Fixed foot of a floor-mounted robot arm, 400 a year, for dusty foundries. Datum: turning axis, top of the floor plate; x to the rear.
- Below: eight M24 bolts at (−305, ±215), (−205, ±300), (200, ±310), (310, ±310).
- Above: the turning unit's fixed flange, Ø330, its face 206 mm up. Twelve M20 on a 250 mm circle, four each about 60°, 180° and 300° at 15° pitch, screwed from below.
- Cables: from the rear up the axis, through an 85 mm turning sleeve with a 110 × 12 mm lip seal.
- Rear: a 712 × 186 mm connector plate, centred at x = 695, 107 mm up, facing 15° downward; boards behind it need a dry room.
- A 40 mm thick stop pin rocks 22° each way on a 25 mm pivot along y, at x = 0, y = −330, 62 mm up.
- Small fittings: ten M6 screws for the connector plate, 160 mm apart in two rows 166 mm apart; a cable clamp hung at x = 340, its seat 115 mm up, on two M6 screws from above at y = ±27; an M6 earth screw inside the box, facing the rear at (390, −200), 56 mm up; an 8 mm hole for a gauge pin at (−325, 0), 134 mm up.
- Loads: 60 kN m overturning, 17.5 kN m twist.

A round neck, a wide foot and a closed box in one piece call for a cored casting. Ductile iron, sand-cast, fits 400 a year and stands the knocks.

Four pads reach 8 mm below the rest of the underside, so only they are milled and the base cannot rock on a high middle. The M24 heads sit in open pockets 72 mm above the plate; that long grip keeps the bolts tight under changing load.

A 32 mm floor, 30 mm under the screw heads, carries the turning unit, over a 330 mm room that lets a driver reach the M20 screws. Their friction holds 12 × 190 kN × 0.15 × 0.125 m = 43 kN m, against 17.5. A recess 4 mm deep centres the flange.

The rear box has 10 mm walls. An 18 mm bulkhead with one 40 mm cable hole parts it from the open room under the axis, so floor dust stays away from the boards once a split rubber bush and sealing compound fill the hole round the cables. The cable clamp's two screws pierce the roof, so each needs a bonded seal under its head. The stop pin's slot leaves 2.4 mm on each side for a 3 mm polyurethane washer; the squeeze holds the pin where it was last pushed.

The model, in build123d:

```python
"""Base. z = 0 is the underside of the 50 mm floor plate, so heights here are 50 more than in the brief."""

import math
from typing import NamedTuple
from build123d import *

PITCH = {3: 0.5, 4: 0.7, 5: 0.8, 6: 1, 8: 1.25, 10: 1.5, 12: 1.75, 16: 2, 20: 2.5, 24: 3}  # ISO 261 coarse
CLEARANCE = {3: 3.4, 4: 4.5, 5: 5.5, 6: 6.6, 8: 9, 10: 11, 12: 13.5, 16: 17.5, 20: 22, 24: 25}  # ISO 273
COUNTERBORE = {4: 8, 5: 10, 6: 11, 8: 15, 10: 18, 12: 20, 16: 26, 20: 33, 24: 50}
WAYS = {"+X": (1, 0, 0), "-X": (-1, 0, 0), "+Y": (0, 1, 0), "-Y": (0, -1, 0), "+Z": (0, 0, 1), "-Z": (0, 0, -1)}
CENTRE = ((0, 0),)
HANGING = (Align.CENTER, Align.CENTER, Align.MAX)
DOWEL_GRIP = 0.04  # an m6 pin in a hole reamed under size
THICK_CORD = 3
CORNER_GLAND, FACE_GLAND = 1.4, 0.8  # chamfer or depth for each mm of cord: 18 and 20 % squeeze
SMALLEST_CORE = 70  # smaller bores are cast solid


class Side(NamedTuple):
    """A face that looks along an axis. Spots on it are (y, z), (x, z) or (x, y), counted from its centre."""
    way: str
    at: float
    centre: tuple = (0, 0)
    lean: float = 0  # about y

    @property
    def normal(self):
        return Vector(WAYS[self.way]).rotate(Axis.Y, self.lean)

    def point(self, spot=(0, 0)):
        xyz = [self.centre[0] + spot[0], self.centre[1] + spot[1]]
        xyz.insert("XYZ".index(self.way[1]), self.at)
        return Vector(xyz).rotate(Axis.Y, self.lean)

    def plane(self, spot=(0, 0)):
        across = Vector(0, 1, 0) if self.way[1] == "X" else Vector(1, 0, 0).rotate(Axis.Y, self.lean)
        return Plane(self.point(spot), across, self.normal)

    def place(self, spot=(0, 0)):
        return self.plane(spot).location

    def out(self, by):
        return self._replace(at=self.at + by * (1 if self.way[0] == "+" else -1))

    def back(self, by=0):
        """The face on the other side of a wall of that thickness."""
        return self.out(-by)._replace(way=("-" if self.way[0] == "+" else "+") + self.way[1])

    def about(self, *centre):
        return self._replace(centre=centre)


class Holes(NamedTuple):
    """Drilled holes. tap: depth of thread; head: diameter and height of a counterbore above the side."""
    side: Side
    spots: tuple
    d: float
    depth: float
    tap: float = 0
    head: tuple = ()
    ream: bool = False
    through: bool = False
    fine_pitch: float = 0

    @property
    def pitch(self):
        return self.fine_pitch or PITCH[self.d]


class Bore(NamedTuple):
    """A milled seat. open: what is already free in its floor; lead: its lead-in chamfer; ground: a fit too large for the boring head."""
    side: Side
    d: float
    depth: float
    open: float = 0
    lead: float = 1
    through: bool = False
    ground: bool = False


class Bolts(NamedTuple):
    """A screwed joint: the heads bear on the side, sunk so far, and the thread starts grip below it."""
    side: Side
    spots: tuple
    size: int
    length: float
    grip: float
    sunk: float = 0
    wall: float = 0  # of the tapped piece, where the thread goes right through

    @property
    def clear(self):
        head = (COUNTERBORE[self.size], self.sunk) if self.sunk else ()
        return Holes(self.side, self.spots, CLEARANCE[self.size], self.grip, head=head, through=True)

    @property
    def tapped(self):
        face, pitch = self.side.out(-self.grip), PITCH[self.size]
        if self.wall:
            return Holes(face, self.spots, self.size, self.wall, tap=self.wall, through=True)
        tap = math.ceil(self.length - self.grip + 1.6 * pitch)
        return Holes(face, self.spots, self.size, tap + math.ceil(2 * pitch), tap=tap)


def pilot(side, d, depth, free=0, cord=0):
    """An H7 recess that centres a unit; with a cord, its chamfer is the gland of an O-ring."""
    return Bore(side, d, depth, free, round(CORNER_GLAND * cord, 1) or 1, ground=True)


def dowel_seats(side, spots, d, depth):
    return Holes(side, spots, d - DOWEL_GRIP, depth, ream=True)


def seal_seat(side, d, depth, free=0):
    """A lip seal's seat, under the gland of an O-ring that seals on the face."""
    gland = round(FACE_GLAND * THICK_CORD, 1)
    return Bore(side, d + 2 + 2 * THICK_CORD, gland, d * (free > 0), 0), Bore(side.out(-gland), d, depth, free)


def zero_seat(side, depth=8, through=False):
    """Each axis has a pair of these, one on each link, which the two pins of the setting gauge enter at its zero."""
    return Holes(side, CENTRE, 8, depth, ream=True, through=through)


def polar(radius, angle):
    return radius * math.cos(math.radians(angle)), radius * math.sin(math.radians(angle))


def grid(first, second):
    return tuple((u, v) for u in first for v in second)


def both_sides(half):
    """An outline that is symmetric about its first coordinate's axis."""
    return (*half, *((p[0], -p[1], *p[2:]) for p in reversed(half) if p[1]))


def outline(side, corners, smooth=False):
    """A sketch on a side: a closed spline, or a polygon whose corners may carry a radius."""
    plane = side.plane()
    points = [plane.to_local_coords(side.point(c)) for c in corners]
    points = [Vector(p.X, p.Y) for p in points]
    with BuildSketch(plane) as sketch:
        with BuildLine():
            if smooth:
                add(Edge.make_spline(points, periodic=True, parameters=list(range(len(points) + 1))))
            else:
                Polyline(points, close=True)
        make_face()
        for point, corner in zip(points, corners):
            if len(corner) > 2:
                fillet(sketch.vertices().sort_by_distance(point)[0], corner[2])
    return sketch.sketch.face()


def slab(side, corners, depth, mode=Mode.ADD, smooth=False):
    extrude(outline(side, corners, smooth), depth, dir=-side.normal, mode=mode)


def blend(sections, mode=Mode.ADD, smooth=False, ruled=True):
    add(Solid.make_loft([outline(side, corners, smooth).outer_wire() for side, corners in sections], ruled), mode=mode)


def oblong(u0, u1, v0, v1, radius=0):
    return tuple((u, v, radius) if radius else (u, v) for u, v in ((u0, v0), (u1, v0), (u1, v1), (u0, v1)))


def block(x0, x1, y0, y1, z0, z1, mode=Mode.ADD):
    slab(Side("+Z", z1), oblong(x0, x1, y0, y1), z1 - z0, mode)


def boss(side, d, depth, spots=CENTRE, mode=Mode.ADD, foot=None):
    """Round bosses from a side inward; foot: their diameter at that depth."""
    with Locations(*[side.place(spot) for spot in spots]):
        if foot is None:
            Cylinder(d / 2, depth, align=HANGING, mode=mode)
        else:
            Cone(foot / 2, d / 2, depth, align=HANGING, mode=mode)


def sink(side, d, depth, spots=CENTRE, foot=None):
    boss(side, d, depth, spots, Mode.SUBTRACT, foot)


def spin(corners, side=Side("+Z", 0), mode=Mode.ADD):
    """Revolves corners (radius, height above the side) about the side's normal."""
    plane = side.plane()
    revolve(side.place() * outline(Side("-Y", 0), corners), Axis(plane.origin, plane.z_dir), mode=mode)


def machine(features, stock=0):
    """Cuts seats and holes; with stock, only cores the large seats, as they are cast."""
    for f in features:
        if isinstance(f, Bore) and stock:
            if f.d >= SMALLEST_CORE and f.depth + stock > 0:
                sink(f.side.out(stock), f.d - 2 * stock, f.depth + 2 * stock * f.through)
        elif isinstance(f, Bore):
            mouth = [(f.d / 2, -f.lead), (f.d / 2 + f.lead, 0)] if f.lead else [(f.d / 2, 0)]
            spin([(0, 0), (0, -f.depth), (f.d / 2, -f.depth), *mouth], f.side, Mode.SUBTRACT)
        elif not stock:
            depth = f.depth + f.through
            corners = [(0, -depth), (f.d / 2, -depth), (f.d / 2, 0)]
            if f.tap and not f.through:
                core = (f.d - f.pitch) / 2
                corners[1:2] = [(core, -depth), (core, -f.tap), (f.d / 2, -f.tap)]
            corners += [(f.head[0] / 2, 0), (f.head[0] / 2, f.head[1]), (0, f.head[1])] if f.head else [(0, 0)]
            hole = Solid.revolve(outline(Side("-Y", 0), corners), 360, Axis.Z)
            add([f.side.place(spot) * hole for spot in f.spots], mode=Mode.SUBTRACT)


PLATE_T = 50
SHOULDER_AT = (-410, PLATE_T + 780)
ARM_LENGTH = 1075
ELBOW_OFFSET = 165


class Reducer(NamedTuple):
    """A cycloidal reducer with its own main bearings: output face on z = 0, input toward +z."""
    name: str
    rating: str
    ratio: float
    case: tuple  # steps, from the output end
    carrier: tuple  # diameter, length
    circle: float
    screw: int
    shaft: tuple  # diameter, bore, seat for the input wheel, end
    kg: float
    mouth: float = 0  # in the carrier's face: an anvil passes it and backs the shaft while the input wheel is pressed in

    @property
    def spots(self):
        return tuple(polar(self.circle / 2, post + step) for post in (60, 180, 300) for step in (-22.5, -7.5, 7.5, 22.5))


PILOT_T = 4
SWING_REDUCER = Reducer("Swing reducer", "hollow, 7 kNm", 33, ((480, 58), (520, 29), (410, 73)), (330, 168), 250, 20, (134, 92, 110, 197), 160, 108)
SEALS = {"Tube seal": (190, 220, 15), "Wheel seal": (130, 160, 12), "Tilt seal": (90, 120, 12),
         "Swing sleeve seal": (85, 110, 12), "Elbow sleeve seal": (50, 68, 8), "Roll sleeve seal": (45, 60, 8)}
BASE_HALF = 370
BASE_FOOT = ((-409, 100), (-378, 185), (-334, 255), (-294, 298), (-251, 332), (-200, 358), (-153, BASE_HALF), (430, BASE_HALF))
BASE_LEVELS = ((58, 1), (132, 1), (150, 0.95))  # z, share of the foot's outline
BASE_CROWN = (186, ((-228, 56), (-212, 104), (-187, 143), (-165, 167), (-140, 186), (-112, 203), (-80, 225), (430, 225)))
BASE_NECK = ((0, 150), (222, 150), (222, 223), (191, 223, 5), (183, 260), (0, 260))
BASE_FEET = (((-375, 180), (-290, 295), (-200, 352), (-135, 362), (-135, 240), (-280, 150)), oblong(135, 365, 250, 362, 10))
BASE_BOLTS = Bolts(Side("+Z", 122), tuple((x, hand * y) for x, y in ((-305, 215), (-205, 300), (200, 310), (310, 310)) for hand in (1, -1)), 24, 110, 72, 3, PLATE_T)
BOLT_POCKETS = (((-400, 215), (-310, 150, 40), (-140, 280, 30), (-150, 380), (-300, 380)), ((135, 380), (165, 255, 30), (365, 255, 20), (365, 380)))
BASE_HOLLOWS = (oblong(-120, 120, 182, 278, 25), oblong(185, 362, 78, 232, 25), ((-362, 10, 15), (-185, 10, 15), (-165, 125, 15), (-335, 125, 15)),
                ((-215, 140, 12), (-135, 140, 12), (-135, 225, 12), (-215, 180, 12)))
BASE_POCKETS = (*both_sides(((-255, 250), (-112, 318), (112, 318), (255, 303), (150, 165))), (-38, 322), (38, 322))
BOX_TOP, BOX_LEAN, BOX_WALL, BOX_BEVEL = 254, 15, 10, 18
BOX_SIDE = ((372, 58), (372, 132), (428, 236), (440, BOX_TOP), (800, BOX_TOP), (800, 58))
BOX_SECTION = ((-BASE_HALF, 58), (BASE_HALF, 58), (BASE_HALF, 232), (BASE_HALF - 22, BOX_TOP), (22 - BASE_HALF, BOX_TOP), (-BASE_HALF, 232))
BOX_FACE = Side("+X", 631, (0, 332), BOX_LEAN)
BOX_MOUTH = oblong(-335, 335, -72, 72, 20)
SEAL_STRIP_W = 6
PANEL_REBATE = BOX_FACE.out(-2)
REBATE_PLAN = tuple((u + math.copysign(SEAL_STRIP_W, u), v + math.copysign(SEAL_STRIP_W, v), r) for u, v, r in BOX_MOUTH)
TUNNEL_HALF, TUNNEL_ROOF = 60, 196
BUSH_HOLE, BUSH_T = 40, 18  # split rubber bushes that grip the cables
BULKHEAD = Side("+X", 280, (0, 141))  # shuts the box off from the open room under axis 1
BULKHEAD_HOLE = Holes(BULKHEAD, CENTRE, BUSH_HOLE, BUSH_T, through=True)
NECK_TOP = Side("+Z", 260)
SWING_OUTPUT = NECK_TOP.out(-PILOT_T)
SWING_CARRIER_BOLTS = Bolts(Side("-Z", 226), SWING_REDUCER.spots, 20, 60, 30, 2)
STOP_SIDE = Side("-Y", -350, (0, 112))
STOP_T = 40
STOP_WASHER_T = 3
STOP_PIVOT_D = 25
STOP_PIVOT = dowel_seats(STOP_SIDE._replace(at=-BASE_HALF), CENTRE, STOP_PIVOT_D, 84)
CLAMP_PITCH = 54
CLAMP_SPOTS = grid((0,), (-CLAMP_PITCH / 2, CLAMP_PITCH / 2))
BASE_CLAMP = Side("-Z", 165, (340, 0))
BASE_CLAMP_BOLTS = Bolts(BASE_CLAMP.back(38), CLAMP_SPOTS, 6, 80, 38, 8)  # from outside, into the clamp's tapped lower half
BASE_CLAMP_WAYS = BASE_CLAMP_BOLTS.clear._replace(head=(13, BASE_CLAMP_BOLTS.sunk))
ZERO_PAD, SWING_ZERO = Side("+Z", 184), (-325, 0)
PANEL_T = 3  # thickness of the connector plate
PANEL_BOLTS = Bolts(BOX_FACE.out(PANEL_T), grid((-320, -160, 0, 160, 320), (-83, 83)), 6, 12, PANEL_T)
LUG_T, LOCK_WASHER_T = 1, 0.7
EARTH_BOSS_D, EARTH_BOSS_T = 20, 6  # left bare of paint
BASE_EARTH = Side("+X", 390, (-200, 106))
BASE_EARTH_BOLT = Bolts(BASE_EARTH.out(LUG_T + LOCK_WASHER_T), CENTRE, 6, 12, LUG_T + LOCK_WASHER_T)
SWING_SEAL_SEAT = seal_seat(SWING_OUTPUT, *SEALS["Swing sleeve seal"][1:], 96)
BASE_CUTS = (
    pilot(NECK_TOP, SWING_REDUCER.carrier[0], PILOT_T, 110), *SWING_SEAL_SEAT, Bore(SWING_OUTPUT.out(-14), 96, 18, lead=0, through=True),
    BASE_BOLTS.clear, SWING_CARRIER_BOLTS.clear, BASE_CLAMP_WAYS, PANEL_BOLTS.tapped, STOP_PIVOT, BULKHEAD_HOLE, BASE_EARTH_BOLT.tapped,
)
DECK = Side("+Z", 505)
CHEEK_D = 574
ELBOW_HUB_D = 372
ARM_LUG = (254, 333, 84, 143)
DRUM_D = 500
BARREL_D = 250
BARREL_NOSE = Side("-X", -262, (0, ELBOW_OFFSET))
HEAD_TOP = 120
TILT_NOSE = Side("-X", -180)
TILT_D = 190
FLANGE_RIM_HOLES = (-13, 115, (60, 120, 240, 300))  # z, radius, angles
ZERO_SEATS = {
    "Base": (zero_seat(ZERO_PAD.about(*SWING_ZERO)),),
    "Frame": (zero_seat(DECK.about(*SWING_ZERO), 24, True), zero_seat(Side("+Z", SHOULDER_AT[1] + CHEEK_D / 2, (SHOULDER_AT[0], -100)))),
    "Lower arm": (zero_seat(Side("+Z", ARM_LUG[1], (0, -50))), zero_seat(Side("+Z", ARM_LENGTH + ELBOW_HUB_D / 2, (0, 330)))),
    "Arm housing": (zero_seat(Side("+Z", DRUM_D / 2, (0, 198))), zero_seat(Side("+Z", ELBOW_OFFSET + BARREL_D / 2, (BARREL_NOSE.at + 12, 0)))),
    "Forearm tube": (zero_seat(Side("-X", -99, (0, 760))),),
    "Wrist housing": (zero_seat(Side("+Z", 122, (0, 140))),),
    "Tilt housing": (zero_seat(Side("+Z", TILT_D / 2)), zero_seat(Side("+Z", HEAD_TOP, (TILT_NOSE.at + 20, 0)))),
    "Tool flange": (zero_seat(Side("+X", FLANGE_RIM_HOLES[1], (0, FLANGE_RIM_HOLES[0]))),),
}


def box_bevels(size):
    """Cuts the sloping front edges of the base's box."""
    for hand in (1, -1):
        corner = ((-5, hand * 5), (size + 5, hand * 5), (-5, -hand * (size + 5)))
        blend([(Side("+Z", z, (x, hand * BASE_HALF)), corner) for x, z in BOX_SIDE[1:4]], Mode.SUBTRACT)


stock = 0

with BuildPart() as base:
    foot = [(Side("+Z", z), both_sides([(min(x * share, x) if x > 0 else x * share, y * share) for x, y in BASE_FOOT])) for z, share in BASE_LEVELS]
    blend([*foot, (Side("+Z", BASE_CROWN[0]), both_sides(BASE_CROWN[1]))])
    for hand in (1, -1):
        for pocket in BOLT_POCKETS:
            slab(Side("+Z", 200), [(p[0], hand * p[1], *p[2:]) for p in pocket], 200 - BASE_BOLTS.side.at - BASE_BOLTS.sunk, Mode.SUBTRACT)
        for pad in BASE_FEET:
            slab(Side("-Z", PLATE_T - stock), [(p[0], hand * p[1], *p[2:]) for p in pad], 12 + stock)
    with BuildPart() as box:
        slab(Side("-Y", -BASE_HALF), BOX_SIDE, 2 * BASE_HALF)
        slab(Side("+X", 800), BOX_SECTION, 500, Mode.INTERSECT)
        slab(BOX_FACE.out(200 + stock), oblong(-400, 400, -200, 200), 200, Mode.SUBTRACT)
        box_bevels(BOX_BEVEL)
    spin(BASE_NECK)
    boss(NECK_TOP.out(stock), 2 * BASE_NECK[-2][0], 2 + stock)
    block(150, 440, -TUNNEL_HALF - 15, TUNNEL_HALF + 15, 150, TUNNEL_ROOF + 15)
    slab(Side("+Z", BOX_TOP + 3), oblong(352, 440, -110, 110, 28), 100)
    slab(ZERO_PAD, oblong(-337, -220, -45, 45, 12), 40)  # pad of the zero mark
    block(-95, 95, -BASE_HALF, -240, 100, 179)  # seat of the stop pin
    sink(Side("-Z", 40), 330, SWING_CARRIER_BOLTS.side.at - SWING_CARRIER_BOLTS.sunk - 40)
    block(0, BULKHEAD.at - BUSH_T, -TUNNEL_HALF, TUNNEL_HALF, 40, TUNNEL_ROOF, Mode.SUBTRACT)
    block(BULKHEAD.at, 470, -TUNNEL_HALF, TUNNEL_HALF, 58 + BOX_WALL, TUNNEL_ROOF, Mode.SUBTRACT)
    slab(BASE_CLAMP, oblong(-20, 20, -36, 36), 35)
    for hand in (1, -1):
        for hollow in BASE_HOLLOWS:
            slab(Side("-Z", 40), [(x, hand * y, r) for x, y, r in hollow], 110, Mode.SUBTRACT)
    sink(Side("-Z", 40), 46, 68, BASE_POCKETS)
    block(-80, 80, STOP_SIDE.at - 0.8 * STOP_WASHER_T, STOP_SIDE.at + STOP_T + 0.8 * STOP_WASHER_T, 40, 180, Mode.SUBTRACT)
    with BuildPart(mode=Mode.SUBTRACT) as room:
        slab(Side("+X", 800), oblong(BOX_WALL - BASE_HALF, BASE_HALF - BOX_WALL, 58 + BOX_WALL, BOX_TOP - BOX_WALL, 30), 416)
        slab(Side("-Y", -BASE_HALF), ((370, 105), (448, 250), (370, 250)), 2 * BASE_HALF, Mode.SUBTRACT)
        slab(BOX_FACE.out(180), oblong(-400, 400, -200, 200), 200, Mode.SUBTRACT)
        box_bevels(BOX_BEVEL + 1.6 * BOX_WALL)
    slab(BOX_FACE.out(10), BOX_MOUTH, 32, Mode.SUBTRACT)
    if not stock:
        slab(BOX_FACE, REBATE_PLAN, BOX_FACE.at - PANEL_REBATE.at, Mode.SUBTRACT)
    boss(BASE_EARTH, EARTH_BOSS_D, EARTH_BOSS_T)
    machine(BASE_CUTS + ZERO_SEATS["Base"], stock)

result = base.part
```
